Two units hang from one frame rail inside a laboratory machine, and each needs a firm threaded seat there. The rail is 30 mm square steel tube with a 2 mm wall and 4 mm corner radii. Under it goes a 5 mm thick shelf, 120 mm wide along the rail, with two 6.6 mm holes 80 mm apart on the rail's centreline; it carries 60 N at 124 mm to one side of that line. On the rail's side goes a heater of 1.1 kg, whose 5 mm foot has the same two holes. Both are held by M6 x 12 screws. One seat design should serve both places, 80 a year in all, in a dry cabinet at room temperature.

The 2 mm tube wall would give an M6 screw only two turns of thread, so the seat has to bring its own. I cut it by laser from 8 mm S235, which welds to the rail and is coated with the frame. An M6 x 12 screw passes 5 mm of shelf or foot and enters 7 mm, so it holds seven turns and stops 1 mm short of the rail.

The plate is 30 x 120 mm, as wide as the rail and as long as the shelf is wide. The shelf tips about the pad's outer edge, 15 mm from the screws: 60 × (124 + 15)/15 = 556 N, or 278 N a screw, which is little for M6. Over the rail's rounded corners the full width also leaves a groove for the weld. The two tapped holes lie 80 mm apart on the centreline, so the pad has no left or right and fits either place.

The part in FreeCAD (millimetres):

```python
"""Shelf pad. Welded to the rail: one under it for the shelf, which bears on its whole width, and one beside it for the preheater."""

import FreeCAD as App
import Part
from FreeCAD import Vector

M6 = (6, 1)
BOX = 30
BOX_R = 4
SHELF_W = 120
SHELF_SCREWS = 80
SHELF_PAD_T = 8


def rounded(length, width, r, z0, z1):
    block = Part.makeBox(length, width, z1 - z0, Vector(-length / 2, -width / 2, z0))
    upright = [e for e in block.Edges if e.BoundBox.ZLength > (z1 - z0) / 2]
    return block.makeFillet(r, upright)


def through(plate, d, *spots):
    """Holes through a flat plate, at the x and y of each place."""
    return plate.cut([Part.makeCylinder(d / 2, 40, Vector(x, y, -20)) for x, y in spots])


pad = rounded(BOX, SHELF_W, BOX_R, 0, SHELF_PAD_T)
pad = through(pad, M6[0], (0, SHELF_SCREWS / 2), (0, -SHELF_SCREWS / 2))

result = pad
Part.show(result)
```
